A rover's instrument tower and the frame round its battery need short horizontal members. One part should serve all six places.
- Fits between two uprights or rails, 40 mm square with 8 mm slots, on 470 mm centres
- Held at each end by an angle bracket with two M8 screws, 20 and 60 mm from the corner
- In one place it carries a 10 kg cabinet on two feet, 100 mm either side of its middle, with jolts of 3 g
- In others, M8 screws hold battery rails 135 mm either side of the middle
- Users will move and add equipment on any side without drilling
- Outdoor use
- 60 a year, at low cost

Six places with different fixings would mean several drilled versions of a plain tube. A slotted profile takes them all, so I use the same 40 x 40 section with 8 mm slots as the uprights, in 6063-T6. Brackets, feet and battery rails then go wherever a nut can slide.

Between uprights on 470 mm centres the length is 470 - 40 = 430 mm. The ends are sawn square and left plain, because the brackets hold the rail by its slots; no end needs tapping.

Strength is no issue. In a 3 g jolt each cabinet foot presses with 147 N, 115 mm from the end, which makes 17 N m. Even with a quarter of a solid bar's section modulus that is only about 6 MPa. The profile comes anodised, so after the saw cut the part is finished.

CAD program (OpenSCAD, mm):

```openscad
// Cross rail.

$fn = 96;

// 40 x 40 light profile, slot 8
PROFILE = 40;
PROFILE_R = 3;
SLOT = 8.2;
LIP = 3.5;
SLOT_DEEP = 13;
SLOT_INSIDE = 21;
CORE = 6.8;
TOWER_X = 235;
CROSS_RAIL = 2 * TOWER_X - PROFILE;

module slot_section() {
    face = PROFILE / 2;
    floor_x = PROFILE / 2 - SLOT_DEEP;
    half = [
        [face + 1, SLOT / 2],
        [face - LIP, SLOT / 2],
        [face - LIP, SLOT_INSIDE / 2],
        [SLOT_INSIDE / 2 + 1.4, SLOT_INSIDE / 2],
        [floor_x, floor_x - 1.4]
    ];
    polygon(concat(half, [for (i = [len(half) - 1 : -1 : 0]) [half[i][0], -half[i][1]]]));
}

module profile_section() {
    difference() {
        offset(r = PROFILE_R)
            square(PROFILE - 2 * PROFILE_R, center = true);
        circle(d = CORE);
        for (a = [0 : 90 : 270])
            rotate(a) slot_section();
        for (x = [-1, 1], y = [-1, 1])
            translate([x * 30.4 / 2, y * 30.4 / 2])
                square(6.4, center = true);
    }
}

linear_extrude(height = CROSS_RAIL, center = true)
    profile_section();
```
